- Holds the outer ring of a spindle motor's fixed bearing from the inside and keeps its grease in place.
- Datum: the bearing's inner-side face. The bearing is 100 mm outside, and its outer ring starts at 86 mm.
- The seat around it is bored 100 mm and ends 2 mm beyond the datum in a flat hub face of 130 mm diameter.
- Four M6 x 50 screws come from the outside through the hub on radius 57.5. They reach 12 mm beyond the datum.
- A 66 mm shaft collar passes through at up to 10,000 rpm.
- Room: 137 mm across, because of the winding, and 25 mm deep.
- One a motor, 400 a year.

The cap must press on the bearing and not on the hub. Its spigot is therefore 2.4 mm long where the seat is 2 mm deep. The 0.4 mm gap left at the hub face shows that the screws clamp the ring.

The spigot is 99.9 mm across and enters the seat freely. Inside it an 88 mm recess, 4 mm deep, clears the balls and holds spent grease. Beyond that the bore narrows to 67 mm, 0.5 mm from the collar all round, so grease finds little way out and nothing rubs.

The flange is 130 mm across, like the hub, and 11 mm thick. The M6 threads go right through it, and the screws engage 9.6 mm. No nuts are needed inside the motor.

Cast iron comes as continuous-cast tube close to this shape, and is turned, drilled and tapped.

The model, in CadQuery:

```python
"""Front bearing cap. Its spigot clamps the bearing's outer ring; the recess holds spent grease."""

import cadquery as cq

FRONT_BEARING, FRONT_BEARING_AT = (55, 100, 21), 20  # 6211
FRONT_BEARING_END = FRONT_BEARING_AT + FRONT_BEARING[2]
COLLAR = 66
FRONT_HUB_R = 65
FRONT_HUB_END = 43
FRONT_CAP_R = 57.5
FRONT_CAP_L = 11
FRONT_CAP_GAP = 0.4
NUT_ROOM = 88


def steps(*runs):
    """A turned outline from runs of (diameter, from, to, chamfer at from, chamfer at to)."""
    points = []
    for d, z0, z1, c0, c1 in runs:
        points += [(d / 2 - c0, z0), (d / 2, z0 + c0)] if c0 else [(d / 2, z0)]
        points += [(d / 2, z1 - c1), (d / 2 - c1, z1)] if c1 else [(d / 2, z1)]
    return points


CAP_SPIGOT = FRONT_HUB_END + FRONT_CAP_GAP - FRONT_BEARING_END
FRONT_CAP_OUTSIDE = steps((FRONT_BEARING[1] - 0.1, 0, CAP_SPIGOT, 0.5, 0), (2 * FRONT_HUB_R, CAP_SPIGOT, CAP_SPIGOT + FRONT_CAP_L, 0, 1))
FRONT_CAP_BORE = [(COLLAR / 2 + 1, CAP_SPIGOT + FRONT_CAP_L), (COLLAR / 2 + 0.5, CAP_SPIGOT + FRONT_CAP_L - 0.5), (COLLAR / 2 + 0.5, 4), (NUT_ROOM / 2, 4), (NUT_ROOM / 2, 0)]

cap = (
    cq.Workplane("XZ")
    .polyline(FRONT_CAP_OUTSIDE + FRONT_CAP_BORE)
    .close()
    .revolve(360, (0, 0, 0), (0, 1, 0))
    .faces(">Z")
    .workplane(origin=(0, 0, 0))
    .polarArray(FRONT_CAP_R, 45, 360, 4)
    .hole(6)
)

result = cap
```
